- Spans the gap between a bearing block and a planetary gearbox, and encloses the shaft coupling between them.
- Datum: the block's rear face. It has a 59.97 mm pilot, 3 mm high, and six M5 threads on a 70 mm circle, 14 mm deep, two of them level with the axis, one on each side.
- The gearbox's face stands at 60 mm: 88 mm square, pilot 79.97 x 4 mm, four M6 screws on a 100 mm circle at the diagonals, reaching 10.5 mm past the face.
- Coupling: 55 mm across, from 1 to 55 mm. One half is already clamped on its shaft when this part goes on, the other comes with the gearbox.
- Both shafts must line up. Torque reaches 30 Nm, and 9 kg of gearbox and motor hang on it.
- Splashes and dust must stay out.
- 400 a year.

Alignment and a closed shell are what count; the loads are small. I mill it from 6061, 86 mm square and 60 mm long, and bore both centring seats in one set-up so they share an axis.

Both coupling halves are clamped before they meet, so no access window is needed, and none has to be sealed. The front seat is 60 mm, and the 55 mm coupling half passes through it.

The M5 screws go in from the rear, with their heads inside on an 8 mm wall. On a 70 mm circle these 8.5 mm heads reach 78.5 mm, which sets the 79.5 mm chamber. That leaves 3.25 mm at the middle of each side, while the corners stay thick enough for the gearbox's M6 threads, 14 mm deep.

The rear seat is 80 mm and 4.5 mm deep, so the gearbox seats on its flange and not on its pilot. Gloss black paint finishes the outside. Both seats, the end faces and the threads are masked and stay bare, as paint would fill the 0.03 mm of play at each pilot.

CAD program (build123d, mm):

```python
"""Coupling housing."""

import math
from build123d import *

EDGE = 0.5  # lead-in chamfer
SMALL_EDGE = 0.3
PITCH = {3: 0.5, 4: 0.7, 5: 0.8, 6: 1, 8: 1.25, 10: 1.5, 12: 1.75}
TAP_DRILL = {3: 2.5, 4: 3.3, 5: 4.2, 6: 5, 8: 6.8, 10: 8.5, 12: 10.2}
CLEARANCE = {3: 3.4, 4: 4.5, 5: 5.5, 6: 6.6, 8: 9}
DRILL_PAST = 4  # pitches of plain hole under a blind thread
BLOCK_PILOT_D = 60
HOUSING_W, HOUSING_L, HOUSING_R, HOUSING_EDGE = 86, 60, 5, 2
HOUSING_ROOM, HOUSING_WALL = 79.5, 8
HOUSING_CIRCLE, HOUSING_SCREW, HOUSING_SCREWS, HOUSING_THREAD = 70, 5, 6, 14
GEARBOX_CIRCLE, GEARBOX_SCREW = 100, 6
GEARBOX_PILOT_D, GEARBOX_PILOT_L = 80, 4


def lands(start, *steps, inside=False):
    """The (diameter, z) outline of a stepped shaft or bore. A step is (diameter, its end, chamfer at its start, chamfer at its end)."""
    way, points = (2 if inside else -2), []
    for d, end, first, last in ((*step, 0, 0)[:4] for step in steps):
        points += [(d + way * first, start), (d, start + first)] if first else [(d, start)]
        points += [(d, end - last), (d + way * last, end)] if last else [(d, end)]
        start = end
    return [p for k, p in enumerate(points) if k == 0 or math.dist(p, points[k - 1]) > 1e-6]


def half_section(outside, inside=None):
    """The sketch to revolve, between an outside and an inside outline."""
    inside = inside or [(0, outside[0][1]), (0, outside[-1][1])]
    with BuildSketch(Plane.XZ) as section:
        with BuildLine():
            Polyline([(d / 2, z) for d, z in outside + inside[::-1]], close=True)
        make_face()
    return section.sketch


def polar(radius, angle):
    return (radius * math.cos(math.radians(angle)), radius * math.sin(math.radians(angle)))


def bolt_circle(diameter, angles=(45, 135, 225, 315)):
    return [polar(diameter / 2, angle) for angle in angles]


def tapped_section(d, thread):
    """A blind tapped hole from z = 0 downward: countersink, thread, tap drill and its point."""
    drill, depth = TAP_DRILL[d], thread + DRILL_PAST * PITCH[d]
    return half_section([(d + 2 * SMALL_EDGE, 0), (d, -SMALL_EDGE), (d, -thread), (drill, -thread), (drill, -depth), (0, -depth - 0.3 * drill)], [(0, 0)])


def tapped_hole(d, thread):
    with BuildPart() as hole:
        revolve(tapped_section(d, thread), Axis.Z)
    return hole.part


HOUSING_HOLES = bolt_circle(HOUSING_CIRCLE, [360 * k / HOUSING_SCREWS for k in range(HOUSING_SCREWS)])
HOUSING_SEAT_L = GEARBOX_PILOT_L + 0.5
HOUSING_INSIDE = lands(0, (BLOCK_PILOT_D, HOUSING_WALL, EDGE), (HOUSING_ROOM, HOUSING_L - HOUSING_SEAT_L), (GEARBOX_PILOT_D, HOUSING_L, 0, EDGE), inside=True)
GEARBOX_HOLES = bolt_circle(GEARBOX_CIRCLE)

with BuildPart() as part:
    with BuildSketch():
        RectangleRounded(HOUSING_W, HOUSING_W, HOUSING_R)
    extrude(amount=HOUSING_L)
    fillet(part.edges().group_by(Axis.Z)[0], HOUSING_EDGE)
    chamfer(part.edges().group_by(Axis.Z)[-1], EDGE)
    revolve(half_section(HOUSING_INSIDE), Axis.Z, mode=Mode.SUBTRACT)
    with Locations(HOUSING_HOLES):
        Hole(CLEARANCE[HOUSING_SCREW] / 2)
    with Locations(Plane.XY.offset(HOUSING_L)):
        with Locations(GEARBOX_HOLES):
            add(tapped_hole(GEARBOX_SCREW, HOUSING_THREAD), mode=Mode.SUBTRACT)

result = part.part
```
